The lower half of a fanless computer's case carries its boards and helps shed 45 W into still 45 °C air, some of it drifting through the case; 2,000 a year. In mm from mid-width, rear end and underside, it meets end panels 199 wide and 226.5 apart on M3 screws at ±90, 6.2 up; a lid 38.5 up, grooved 2.8 wide and 2.4 deep at ±96; and 1.2 thick rails, flush underneath, on M3 screws at ±93.2 by 18.25, 113.25 and 208.25. Press-in posts with 1.8 long, 4.3 knurled shanks stand 8.6 up at (74.65, 11.66), (-82.83, 34.52), (74.65, 166.6), (-82.83, 166.6), (13, 177.5), (75, 177.5), (84.5, 31.5); at -51.75, 15.75 and 78.75 by 188 and 219; and 16 either way along both axes from (-26, 139.5).

Most features run the full length, so this is an extrusion in 6063-T6, which conducts well and takes fine fins. The floor is 3 mm thick over fins 5.6 mm high at 4.5 mm pitch. The walls carry ribs 4 mm deep and keep 2.5 mm behind them.

A 1.3 mm slit opens each panel screw port into the case. The section then has no closed hole and needs no hollow die. The ports come out at 2.5 mm core size and are tapped M3 for 10 mm at each end.

Shoulders 1.2 mm deep take the rails flush. A 2 x 2 mm tongue leaves 0.4 mm of play on each side in the lid's groove.

Milling adds nine 14 x 4 mm air slots in each wall, in a row where a rib is left out. Under each post a 6 mm spot face clears the fins and leaves 2 mm of floor for the 1.8 mm shank.

The part in CadQuery (millimetres):

```python
"""Bottom chassis, lying on its fin tips at z = 0.

y = 0 is at mid-length, and the rear end at y = -113.25. The lists of posts count y from 1.5 ahead of the rear end.
"""

from math import dist, radians, sin, tan
import cadquery as cq

width = 199
length = 226.5
side, corner_r = width / 2, 3
recess = 1.2  # height of the shoulders above the fin tips
root, root_r, floor, wall_x = 5.6, 0.7, 8.6, 93
seam = 38.5
tongue_x, tongue_w, tongue_h, tongue_play = 96, 2, 2, 0.4
fin_pitch, fin_r, fin_taper, fins, first_fin = 4.5, 1, 3.5, 13, 24.75
short_fins, short_fin_tip = 3, 3.2
bead_x, shoulder_x = 82.2, 86.2
strip_w = 38
ledge = 2.7
ledge_in = 14.7
ledge_out = 21.5
rib_pitch, rib_r, rib_taper, rib_depth, first_rib = 3.85, 0.75, 6, 4, 9.9
vent_l, vent_w, vent_pitch, vents = 14, 4, 24, 9
vent_h = first_rib + rib_pitch
port_x, port_h, fix_x, fix_pitch = 90, 6.2, 93.2, 95  # screw ports for the panels; holes in the shoulders for the rails
port_slit, port_tap, port_mouth, fix_tap, fix_drill = 1.3, 10, 4, 4.8, 5.6
spot_d, spot_h = 6, 6.6  # spot faces under the floor posts
m3 = 3
m3_core = 2.5
post_d = 4.2
board_setback = 1.5
itx_right = 81
itx_holes = [(itx_right - x, y) for x, y in ((6.35, 10.16), (163.83, 33.02), (6.35, 165.1), (163.83, 165.1))]  # Mini-ITX
power_at = (13.5, 202)
power_screws = [(k * fin_pitch, y) for k in (-14.5, 0.5, 14.5) for y in (-15.5, 15.5)]
power_posts = [(power_at[0] + x, power_at[1] + y) for x, y in power_screws]
cpu_at = (-26, 138)
rest_posts = [(cpu_at[0] + x, cpu_at[1] + y) for k in (-16, 16) for x, y in ((k, 0), (0, k))]
disk_at = (44, 90)
bracket_screws = [(-31, 86), (31, 86), (40.5, -60)]
bracket_posts = [(disk_at[0] + x, disk_at[1] + y) for x, y in bracket_screws]
floor_posts = itx_holes + bracket_posts
all_posts = floor_posts + power_posts + rest_posts
board_y = board_setback - length / 2


def rounded(corners):
    """An outline from (x, y, radius) corners."""
    outline = cq.Wire.makePolygon([cq.Vector(x, y, 0) for x, y, _ in corners], close=True)
    face = cq.Face.makeFromWires(outline)
    for radius in sorted({c[2] for c in corners} - {0}):
        places = [c[:2] for c in corners if c[2] == radius]
        face = face.fillet2D(
            radius,
            [v for v in face.Vertices() if min(dist(v.toTuple()[:2], p) for p in places) < 0.001],
        )
    return face.outerWire()


def mirrored(half):
    return half + [(-x, y, r) for x, y, r in reversed(half)]


def rib(at, tip, base, radius, taper):
    """Corners (across, depth, radius) of a tapered rib with a round tip."""
    apex = tip + radius - radius / sin(radians(taper))
    half = (base - apex) * tan(radians(taper))
    return [(at - half, base, root_r), (at, apex, radius), (at + half, base, root_r)]


def shell_corners(wall_h, tongue):
    """Half of a shell's section, from the middle out along the fins, up the wall and back along the floor."""
    half = [c for k in range(short_fins) for c in rib((k + 0.5) * fin_pitch, short_fin_tip, root, fin_r, fin_taper)]
    lip = strip_w / 2 + 0.2
    half += [(ledge_in - 0.2, root, root_r), (ledge_in, ledge, 0.5), (lip, ledge, 0.2), (lip, recess, 0.4), (ledge_out, recess, 0.8), (ledge_out + 0.3, root, root_r)]
    half += [c for k in range(fins) for c in rib(first_fin + k * fin_pitch, 0, root, fin_r, fin_taper)]
    half += [(bead_x - 0.5, root, root_r), (bead_x, 0, corner_r), (shoulder_x, 0, 0.6), (shoulder_x, recess, 0.3), (side, recess, corner_r)]
    last = int((wall_h - first_rib) / rib_pitch)
    flank = rib(0, 0, rib_depth, rib_r, rib_taper)[2][0]
    low, high = first_rib - rib_pitch, first_rib + last * rib_pitch
    half += [(side, low + rib_r, rib_r), (side - rib_depth, low + flank, root_r)]
    half += [(side - d, h, r) for k in range(last) if k != 1  # the vents lie where the second rib is left out
             for h, d, r in rib(first_rib + k * rib_pitch, 0, rib_depth, rib_r, rib_taper)]
    half += [(side - rib_depth, high - flank, root_r), (side, high - rib_r, rib_r), (side, wall_h, 0.4)]
    play = 0 if tongue else tongue_play
    a, b = tongue_x + tongue_w / 2 + play, tongue_x - tongue_w / 2 - play
    end = wall_h + tongue_h if tongue else wall_h - tongue_h - play
    return half + [(a, wall_h, 0.4), (a, end, 0.5), (b, end, 0.5), (b, wall_h, 0.4), (wall_x, wall_h, 0.4), (wall_x, floor, 1)]


def shell_section(wall_h, tongue):
    return (
        cq.Sketch()
        .face(rounded(mirrored(shell_corners(wall_h, tongue))))
        .push([(-port_x, port_h), (port_x, port_h)])
        .circle(m3_core / 2, mode="s")
        .reset()
        .push([(-port_x, port_h + floor / 2), (port_x, port_h + floor / 2)])
        .rect(port_slit, floor, mode="s")
        .reset()
    )


wall_h = seam
tongue = True
posts = all_posts

part = (
    cq.Workplane("XZ", origin=(0, length / 2, 0))
    .placeSketch(shell_section(wall_h, tongue))
    .extrude(length)
)

part = (
    part.copyWorkplane(cq.Workplane("YZ", origin=(-side, 0, vent_h)))
    .rarray(vent_pitch, 1, vents, 1)
    .slot2D(vent_l, vent_w)
    .cutBlind(width)
)

for k in (-1, 1):
    end_plane = cq.Plane(origin=(0, k * length / 2, port_h), xDir=(1, 0, 0), normal=(0, k, 0))
    part = (
        part.copyWorkplane(cq.Workplane(end_plane))
        .pushPoints([(-port_x, 0), (port_x, 0)])
        .cskHole(m3, port_mouth, 90, depth=port_tap)
    )

for diameter, depth in ((m3, fix_tap), (m3_core, fix_drill)):
    part = (
        part.copyWorkplane(cq.Workplane("XY", origin=(0, 0, recess)))
        .rarray(2 * fix_x, fix_pitch, 2, 3)
        .circle(diameter / 2)
        .cutBlind(depth)
    )

for diameter, depth in ((spot_d, spot_h), (post_d, floor)):
    part = (
        part.copyWorkplane(cq.Workplane("XY", origin=(0, board_y, 0)))
        .pushPoints(posts)
        .circle(diameter / 2)
        .cutBlind(depth)
    )

result = part
```
